A robot's foot is wrapped in a sheet steel drum made of two half shells. At their upper corners the shells meet with a 1 mm gap and nothing holds them in line. We need a joining piece for each of the two seams, 3,000 a year.

The shells are 3.4 mm thick with an inner radius of 435 mm. Each has a 7 mm hole 4° from the seam, 25 mm below the top edge, for an M6 button screw 10 mm long. The second shell goes on last, so from then on only the outside can be reached. Inside, a plastic lining ends 44 mm below the top edge, and moving cables pass 25 mm from the sheet. The cables' upper clamp and the raw cast pad that it hangs from turn with the robot, level with the holes and above them, and pass only 8.5 mm from the sheet. The load is a knock or somebody leaning on the drum.

Because only the outside can be reached at the end, the joining piece has to carry the threads itself. It is screwed to the first shell beforehand, and the second shell is then screwed to it.

It is a curved strip behind the seam, rolled so that its outer face has the shells' inner radius of 435 mm. Both shells are pulled onto one curve, and the seam lines up.

S235 plate 4 mm thick gives an M6 thread four turns, which are enough for screws that only clamp sheet. An 8 mm screw ends 0.6 mm past the inner face, well away from the cables. The strip is 30 mm high, so it fits between the lining and the drum's top edge. It covers 12°, about 91 mm, which leaves 12 mm of metal beyond each hole. It is laser cut, rolled, tapped and powder-coated.

The strip leaves 4.5 mm to the clamp's turning pad. Plate 6.35 mm thick would give six turns of thread but leave only 2 mm, which a raw casting and somebody leaning on the drum can use up. The brief's 10 mm screws would stand 2.6 mm out of the thinner strip, toward the clamp, so the drum's designer is asked to change the two at each seam to M6 button screws 8 mm long.

The part in build123d (millimetres):

```python
"""Drum strap."""

import math
from build123d import *

PX = (1, 0, 0)
PY = (0, 1, 0)
PZ = (0, 0, 1)


def face(origin, normal, x_dir=None):
    return Plane(origin, x_dir or (PY if abs(normal[0]) > 0.999 else PX), normal)


def polar(r, angle):
    return r * math.cos(math.radians(angle)), r * math.sin(math.radians(angle))


DRUM_R = 435
DRUM_TOP = 570
DRUM_SCREW_ANGLES = (4, 22, 40, 58, 122, 140, 158, 176)
STRAP_Z = DRUM_TOP - 25
STRAP_T = 4  # leaves 4.5 to the clamp's turning pad; takes M6 screws 8 long
STRAP_H = 30
STRAP_ANGLE = 6


def outline(points, plane=Plane.XY, radius=0):
    """A sketch of straight sides, with its corners rounded."""
    clockwise = sum(a[0] * b[1] - a[1] * b[0] for a, b in zip(points, [*points[1:], points[0]])) < 0
    with BuildSketch(plane) as sketch:
        Polygon(*(points[::-1] if clockwise else points), align=None)
        if radius:
            fillet(sketch.vertices(), radius)
    return sketch.sketch


def spin(points, on=Plane.XY, mode=Mode.ADD):
    """Revolves points (radius, z) about the z of a face."""
    revolve(outline(points, Plane(on.origin, on.x_dir, -on.y_dir)), Axis(on.origin, on.z_dir), mode=mode)


def disc(d, z0, z1, on=Plane.XY, bore=0, mode=Mode.ADD):
    spin([(bore / 2, z0), (d / 2, z0), (d / 2, z1), (bore / 2, z1)], on, mode)


def cut_disc(d, z0, z1, on=Plane.XY, bore=0):
    disc(d, z0, z1, on, bore, Mode.SUBTRACT)


def rolled(r, thickness, z0, z1, start, end, holes, d):
    """Sheet rolled about z, between two angles, with holes at (angle, z)."""
    revolve(outline([(r, z0), (r + thickness, z0), (r + thickness, z1), (r, z1)], Plane.XZ.rotated((0, 0, start))), Axis.Z, end - start)
    for angle, z in holes:
        cut_disc(d, r - 2, r + thickness + 2, face((0, 0, z), (*polar(1, angle), 0), PZ))


STRAP_SCREWS = [(side * DRUM_SCREW_ANGLES[0], STRAP_Z) for side in (-1, 1)]

with BuildPart() as strap:
    rolled(DRUM_R - STRAP_T, STRAP_T, STRAP_Z - STRAP_H / 2, STRAP_Z + STRAP_H / 2, -STRAP_ANGLE, STRAP_ANGLE, STRAP_SCREWS, 6)

result = strap.part
```
